- Turns a dividing head's spindle from a hand crank, one wheel tooth per turn, and must not be driven back.
- Wheel: 40 teeth, module 1.25, 12 mm wide, 35 mm from this shaft's axis. Its axis is the datum for stations, positive toward the crank.
- Plain 14 mm bore in an iron hub, from 21 to 83.
- Thrust washer, 15 x 22 x 1.5 mm, against the hub at 21.
- Flat thrust plug at -30, set to 0.03 mm end play.
- Crank arm from 87.5 to 99.5, with a 10 mm wide slot. An M6 x 16 screw and a 4 mm washer must clamp the arm.
- Load: 25 Nm at the wheel, up to 2 Nm at the crank, 60 rpm, in grease.
- The shop has no thread grinder.
- 1,500 a year.

The centre distance settles the worm: 35 less the wheel's 25 mm radius leaves a pitch diameter of 20 mm. One start gives a lead of 3.93 mm and a lead angle of 3.6 degrees, low enough to hold by friction.

I turn the shaft from 42CrMo4, grind the journal and cut the thread running true to it. Then I nitride it, which distorts little; quenching would call for thread grinding. The thread runs out into a 16.5 mm neck on one side and the 12 mm tail on the other, both below its 16.9 mm root.

A 20 mm collar takes thrust on the washer. At 25 Nm the thrust is 1,000 N, and with the side load it bends the 14 mm journal at the hub by about 18 Nm, or about 70 MPa.

Two flats, 9.97 mm apart, drive the arm. The shaft ends 0.5 mm below the arm's face, so the washer clamps the arm and not the shaft.

The model, in CadQuery:

```python
"""Worm shaft. One start, right hand."""

import math
import cadquery as cq

PITCH = {4: 0.7, 5: 0.8, 6: 1, 8: 1.25, 10: 1.5, 20: 1.5, 25: 1.5, 30: 1.5}
PLAY = 0.03
EDGE = 0.5
MODULE = 1.25
WORM_D = 20
WORM_L = 22
BACKLASH = 0.05
PRESSURE = 20
LEAD = math.pi * MODULE
SHAFT_D, WORM_TAIL, WORM_NECK, WORM_COLLAR, SHAFT_SCREW = 14, (12, -30), (16.5, 17), (20, 19.5), 14
HOLES_A = range(15, 21)
FIRST_HOLE = 94
CRANK_AT = 87.5
CRANK_T = 12
FLATS = 10
CRANK_ANGLE = FIRST_HOLE - 3 * 360 / HOLES_A[4]
SHAFT_END = CRANK_AT + CRANK_T - 0.5


def tan(angle):
    return math.tan(math.radians(angle))


def shaft(start, *steps, edge=EDGE):
    """Stepped shaft about Z; a step is (diameter, end). Its outer edges are chamfered."""
    sizes, points = [0, *(d for d, _ in steps), 0], [(0, start)]
    for before, (d, end), after in zip(sizes, steps, sizes[2:]):
        if d - before > 3 * edge:
            points += [(d / 2 - edge, start), (d / 2, start + edge)]
        else:
            points.append((d / 2, start))
        if d - after > 3 * edge:
            points += [(d / 2, end - edge), (d / 2 - edge, end)]
        else:
            points.append((d / 2, end))
        start = end
    points.append((0, start))
    return cq.Workplane("XZ").polyline(points).close().revolve(360, (0, 0, 0), (0, 1, 0))


def gap(module, backlash, rise):
    """Half the width of a rack's or worm's tooth gap, so far above the pitch line."""
    return (math.pi * module / 2 + backlash) / 2 + rise * tan(PRESSURE)


def mirrored(half):
    return [(r, -y) for r, y in half] + half[::-1]


# The thread is finish cut on the ground journal and nitrided, not quenched and thread ground
turn = cq.Wire.makeHelix(LEAD, LEAD, WORM_D / 2)
groove = (
    cq.Workplane("XZ")
    .polyline(mirrored([(WORM_D / 2 + k * MODULE, gap(MODULE, BACKLASH / 2, k * MODULE)) for k in (1.2, -1.25)]))
    .close()
    .sweep(cq.Workplane(obj=turn), isFrenet=True)
)

worm = shaft(WORM_TAIL[1], (WORM_TAIL[0], -WORM_L / 2), (WORM_D + 2 * MODULE, WORM_L / 2), WORM_NECK, WORM_COLLAR,
             (SHAFT_D - PLAY, SHAFT_END))
for k in range(-4, 4):
    worm = worm.cut(groove.translate((0, 0, (k - 0.25) * LEAD)))

flats = (
    cq.Workplane("XY", origin=(0, 0, CRANK_AT))
    .polarArray((FLATS - PLAY + SHAFT_D) / 2, CRANK_ANGLE + 90, 360, 2)
    .rect(SHAFT_D, SHAFT_D)
    .extrude(CRANK_T)
)
worm = worm.cut(flats)

# Tapped hole with its core drilled deeper
worm = (
    worm.faces(">Z")
    .workplane(origin=(0, 0, SHAFT_END))
    .cboreHole(6 - PITCH[6], 6, SHAFT_SCREW, SHAFT_SCREW + 2 * PITCH[6])
)

result = worm
```
